Please design the housing of a self-closing oil sampling valve. All positions are depths below the nose's end face, on one axis.

- Nose: M16 x 2 male. Pump adapters and a dust cap screw on it and bottom on the end face. The cap reaches 13.2 mm down.
- Seat insert: M11 x 1, its thread running to 11 mm. Its 7.7 mm foot, with a 7.5 x 1 O-ring on it, stops at 16 mm.
- Spring: 4.5 mm outside, standing at 19 mm.
- Below the cap a loose chain washer, 16.6 mm bore and 0.8 mm thick, must turn freely under a spiral ring for a 16 mm shaft (groove 15.2 x 1.1).
- Inlet at the far end: 1/4-18 NPT male nipple, made up 8 mm.

Length up to 45 mm. A 200 N knock hits the cap sideways, 10.5 mm beyond the end face. Adapters come and go for years, in damp halls. We make 2,000 a year.

The thin spot is behind the nose thread, where a 13.2 mm neck surrounds the insert's 11 mm thread with 1.1 mm of wall. That, and a thread used at every sampling, makes me choose steel over brass: free-cutting bar, 11/16 inch hexagon, zinc plated against damp. The knock puts 4.5 Nm on the neck, or about 38 MPa.

The well is bored from the nose in one chucking. Below the M11 thread it narrows from 10 to 9.3 mm over a 1 mm cone, which leads the O-ring in without cutting it, and ends in a flat floor as the insert's stop. A 5 mm pocket, 3 mm deeper, centres the spring, and a 3.2 mm passage runs on to the inlet port.

The chain washer has 0.9 mm between the hexagon and the ring's groove, so it stays loose. The hexagon is 25 mm long: it houses the 13 mm pipe port and gives a spanner a hold against the adapter's torque. The total is 40.5 mm.

The model, in FreeCAD:

```python
"""Valve body. The inlet's end is at z = 0, and the nose's end face, from which depths are counted, is at z = VALVE_L."""

from math import cos, radians, sin, tan

import FreeCAD as App
import Part
from FreeCAD import Vector

INCH = 25.4
TAPER = 16
NPT_1_4_D, NPT_1_4_MOUTH = 13.7, 13.62
PORT_THREAD = 10
PORT_DEPTH = 13
THREAD_PLAY = 0.08  # metric screws are cut this much under size, to ISO 965 class 6g
NOSE_D = 16  # M16 x 2 test coupling for the sampling adapter
M11_D, M11_CORE = 11, 10  # seat insert
VALVE_AF, VALVE_HEX = 11 / 16 * INCH, 25
ANCHOR_SEAT, NECK_D, NECK_FROM, NECK_W, NOSE_L = 0.9, 13.2, 3.2, 1.5, 15.5
GROOVE_D = 15.2
GROOVE_W = 1.1
WELL_D, WELL_DEPTH, WELL_THREAD, WELL_CORE, WELL_LEAD = 9.3, 16, 12, 13.6, 1
PASSAGE_D = 3.2
SPRING_POCKET_D = 5
SPRING_POCKET = 3
VALVE_L = VALVE_HEX + NOSE_L


def turned(z, *corners):
    """The solid revolved about z, from corners (diameter, height above z)."""
    points = [Vector(d / 2, 0, z + h) for d, h in corners]
    profile = Part.Face(Part.makePolygon(points + points[:1]))
    return profile.revolve(Vector(0, 0, 0), Vector(0, 0, 1), 360)


def hexagon(af, z, length):
    """A length of hex bar, its corners chamfered 30 degrees at both ends."""
    face, rim = af - 0.1, 1.2 * af
    rise = (rim - face) / 2 * tan(radians(30))
    r = af / 2 / cos(radians(30))
    points = [Vector(r * cos(radians(a)), r * sin(radians(a)), z) for a in range(0, 360, 60)]
    bar = Part.Face(Part.makePolygon(points + points[:1])).extrude(Vector(0, 0, length))
    return bar.common(
        turned(z, (0, 0), (face, 0), (rim, rise), (rim, length - rise), (face, length), (0, length))
    )


def bore(d, depth):
    """The cutter for a round hole, from the nose's end face down."""
    return Part.makeCylinder(d / 2, depth, Vector(0, 0, VALVE_L - depth))


def pipe_port(d, mouth):
    """The cutter for a female pipe thread, from the mouth up: taper and relief."""
    return turned(0, (0, 0), (mouth, 0), (mouth - PORT_THREAD / TAPER, PORT_THREAD),
                  (d, PORT_THREAD), (d, PORT_DEPTH), (0, PORT_DEPTH))


crest, neck = NOSE_D - THREAD_PLAY, NECK_FROM + NECK_W
lead = (crest - NECK_D) / 2
body = hexagon(VALVE_AF, 0, VALVE_HEX)

# Seat for the chain anchor, groove for its retaining ring, neck and nose thread
body = body.fuse(turned(
    VALVE_HEX,
    (0, 0), (crest, 0), (crest, ANCHOR_SEAT), (GROOVE_D, ANCHOR_SEAT), (GROOVE_D, ANCHOR_SEAT + GROOVE_W),
    (crest, ANCHOR_SEAT + GROOVE_W), (crest, NECK_FROM), (NECK_D, NECK_FROM), (NECK_D, neck), (crest, neck + lead),
    (crest, NOSE_L - lead), (NECK_D, NOSE_L), (0, NOSE_L)))

# Well for the insert, with a lead-in for its O-ring; below it the spring's pocket and the inlet
body = body.cut(turned(
    VALVE_L,
    (0, 0), (M11_CORE, 0), (M11_CORE, -WELL_CORE), (WELL_D, -WELL_CORE - WELL_LEAD), (WELL_D, -WELL_DEPTH),
    (0, -WELL_DEPTH)))
body = body.cut(bore(M11_D, WELL_THREAD))
body = body.cut(bore(SPRING_POCKET_D, WELL_DEPTH + SPRING_POCKET))
body = body.cut(bore(PASSAGE_D, VALVE_L))
body = body.cut(pipe_port(NPT_1_4_D, NPT_1_4_MOUTH))

result = body.removeSplitter()
Part.show(result)
```
